- Connects two rows of battery cells in series inside a module. It must come off again, so that one row can be exchanged.
- Interfaces, from the first terminal's axis: two M6 threads, at 0 and 69 mm, in posts of equal height. On each post lies a nickel-plated bar, 26 mm wide, at right angles to the line between the threads; it ends 11 mm beyond the thread. The bridge lies on these bars, under spring washers 14 mm in diameter.
- Either post may stand up to 2.5 mm off the line between them, at right angles to it, as the cells vary.
- Current: 100 A continuous. The body may lose at most 0.5 W.
- Dry, closed case.
- 4,500 a year, three in each product.

A flat bar is enough, because both seats are at one height. Copper ETP keeps it small: 20 × 2.5 mm is 50 mm², and over 69 mm it loses 100² × 1.72e-8 × 0.069 / 50e-6 = 0.24 W. At the bolt holes 33.5 mm² remain, or 3.0 A/mm².

The holes are 6.6 mm. If the posts stand off in opposite directions, the bolts are 5 mm out of line and their distance grows by 0.18 mm, which the clearance takes up at assembly.

Each end reaches 7.5 mm past the middle of its hole, so the 14 mm washer bears fully on the bar. The corners are rounded to 4 mm.

The outline is cut by laser, without a tool. Tin plating keeps the contact faces from oxidising against the nickel.

The part in OpenSCAD (millimetres):

```openscad
// Row bridge. Bolted, so that each row is welded, tested and exchanged by itself.

$fn = 96;

CLEAR = 6.6;  // M6
POLE_PITCH = 97;
ROW_Y = 83;
INNER_POLE_Y = ROW_Y - POLE_PITCH / 2;
DC_BAR_W = 20;
DC_BAR_T = 2.5;
DC_BAR_END = 7.5;  // from a bolt's centre to the end of the bar
DC_BAR_R = 4;

span = 2 * INNER_POLE_Y;
eps = 0.01;

module bar() {
    difference() {
        linear_extrude(DC_BAR_T)
            offset(r = DC_BAR_R)
                offset(delta = -DC_BAR_R)
                    translate([-DC_BAR_END, -DC_BAR_W / 2])
                        square([span + 2 * DC_BAR_END, DC_BAR_W]);

        for (x = [0, span])
            translate([x, 0, -eps])
                cylinder(d = CLEAR, h = DC_BAR_T + 2 * eps);
    }
}

bar();
```
